The pinion on the shaft of a small brushed motor, the first gear in a steering servo. Heights are from the motor's mounting face.
- Shaft: 2 mm, knurled to 2.04 where the pinion sits, ending at 6.3.
- Driven wheel: brass, 61 teeth, module 0.4, 20°, shift -0.4, on a centre distance of 14.4 mm, between 4.1 and 5.7, with up to 0.35 mm of end float. Backlash 0.1.
- The motor is fitted with its pinion already on, through a 6.44 mm bore. A fixed ceiling lies at 6.7.
- Duty: 12,000 rpm free, 25 mN m at stall, frequent reversals, greased once.
- 20,000 a year.

Module and centre distance leave 11 teeth. Unshifted, so few teeth would be undercut, so they are shifted out by 0.4. That also leaves 0.86 mm of metal between the tooth roots and the 2 mm bore. The tips are 5.5 mm across and pass the 6.44 mm bore with the motor.

At stall the tooth force is 25 mN m / 2.2 mm = 11 N. On 1.6 mm of width that is about 60 MPa at the root, which brass carries. It can be pressed on a knurled shaft without cracking, as a hardened pinion with so thin a wall might.

The pinion is 2.9 mm long, from 3.4 to 6.3. That covers the 1.6 mm wheel throughout its end float and gives the knurl a longer grip against the reversals. It ends level with the shaft, 0.4 mm below the ceiling. Blanks are turned with the bore, then hobbed.

CAD program (CadQuery, mm):

```python
"""Motor pinion. Its lower end is at z = 0, which is 3.4 above the motor's mounting face.

MOTOR_PINION_Z is counted from the underside of the servo's case, 33.3 below that face.
"""

from math import acos, cos, pi, radians, sin, tan
import cadquery as cq

MESH_1 = (0.4, 11, 61, 0.1)
SHIFT, PINION_BACKLASH, PRESSURE_ANGLE = 0.4, 0.02, 20  # pinions are shifted out, wheels in; the wheels take the rest of the backlash
MOTOR_PINION_Z = (36.7, 39.6)
MOTOR_SHAFT_D = 2


def span(heights):
    return heights[1] - heights[0]


def pinion(mesh):
    return dict(module=mesh[0], count=mesh[1], shift=SHIFT, angle=PRESSURE_ANGLE, backlash=PINION_BACKLASH, root=0.3)


def tip_d(gear):
    return gear["module"] * (gear["count"] + 2 + 2 * gear["shift"])


def root_d(gear):
    return gear["module"] * (gear["count"] - 2.5 + 2 * gear["shift"])


def teeth(gear):
    """Involute teeth with round roots, the first on +x."""
    module, count, angle = gear["module"], gear["count"], radians(gear["angle"])
    base, root, tip = module * count / 2 * cos(angle), root_d(gear) / 2, tip_d(gear) / 2
    foot = max(base, root + gear["root"] * module)
    thickness = module * (pi / 2 + 2 * gear["shift"] * tan(angle)) - gear["backlash"]
    involute = lambda a: tan(a) - a
    half = lambda r: thickness / (module * count) + involute(angle) - involute(acos(min(base / r, 1)))
    at = lambda r, a: (r * cos(a), r * sin(a))
    radii, pitch = [foot + (tip - foot) * (k / 4) ** 1.5 for k in range(5)], 2 * pi / count
    outline = cq.Workplane("XY")
    for middle in (k * pitch for k in range(count)):
        outline = (
            outline.spline([at(r, middle - half(r)) for r in radii])
            .threePointArc(at(tip, middle), at(tip, middle + half(tip)))
            .spline([at(r, middle + half(r)) for r in reversed(radii)])
            .threePointArc(at(root, middle + pitch / 2), at(foot, middle + pitch - half(foot)))
        )
    return outline.close()


gear = (
    teeth(pinion(MESH_1))
    .extrude(span(MOTOR_PINION_Z))
    .faces(">Z")
    .workplane(origin=(0, 0, 0))
    .hole(MOTOR_SHAFT_D)
)

result = gear
```
